This part carries the front run of a lid seal, on the inside of a cargo vehicle's sloping nose panel.

Requirements, measured from the deck's front edge, where the lid's top meets the nose's outer face:
- The nose panel is 18 mm plywood and falls forward at 51.2° from level. The part fixes to its inner face.
- The seal needs a level seat 24.7 mm below the deck's top. The foam is 12 mm wide and lies 14 to 26 mm behind the edge.
- The side walls are 758 mm apart, and the seal must not be interrupted between them.
- Corner connectors on the nose panel begin 70 mm down the slope.
- The only load is the squeezed foam. It gets damp.
- 300 a year.

A square strip on the sloping panel would give the foam a tilted seat. I rip 18 mm plywood with a bevel along its top edge, so that this edge lies level once the strip is on the slope. The cut widens the edge to 18 / sin 51.2° = 23 mm, from about 3 to 26 mm behind the deck's edge, which holds the 12 mm foam.

The lower edge stays square and ends 55 mm down the slope, 15 mm short of the connectors. The strip runs the full 758 mm. Three 5.5 mm holes, one in the middle and one 280 mm to each side, take screws that press it on while the glue sets. They sit 38 mm down the slope, well inside the wood.

CAD program (FreeCAD, mm):

```python
"""Front ledge."""

import math

import FreeCAD as App
import Part
from FreeCAD import Vector

HULL_W = 800
DECK_Z = 510
NOSE_L = 114
STRIP_TOP = 368
PLY, SIDE_PLY = 18, 21
WALL_X = HULL_W / 2
INSIDE_X = WALL_X - SIDE_PLY
LID_Z = DECK_Z - PLY
NOSE_ANGLE = math.degrees(math.atan2(DECK_Z - STRIP_TOP, NOSE_L))
GASKET_GAP = 6.7
LEDGE_Z = LID_Z - GASKET_GAP
FRONT_LEDGE_END, FRONT_LEDGE_SCREW = 55, 38  # down the slope
END_LEDGE_HOLES = (-280, 0, 280)
ANGLE_HOLE = 5.5


def front_ledge_edge(z):
    """How far down the slope the level top of the front ledge lies, z above the nose's inner face."""
    return (DECK_Z - LEDGE_Z - (PLY + z) * math.cos(math.radians(NOSE_ANGLE))) / math.sin(math.radians(NOSE_ANGLE))


points = [
    Vector(-INSIDE_X, y, z)
    for y, z in ((front_ledge_edge(0), 0), (FRONT_LEDGE_END, 0), (FRONT_LEDGE_END, PLY), (front_ledge_edge(PLY), PLY))
]
profile = Part.Face(Part.makePolygon(points + points[:1]))
strip = profile.extrude(Vector(2 * INSIDE_X, 0, 0))
holes = [Part.makeCylinder(ANGLE_HOLE / 2, PLY + 2, Vector(x, FRONT_LEDGE_SCREW, -1)) for x in END_LEDGE_HOLES]
strip = strip.cut(holes)

result = strip
Part.show(result)
```
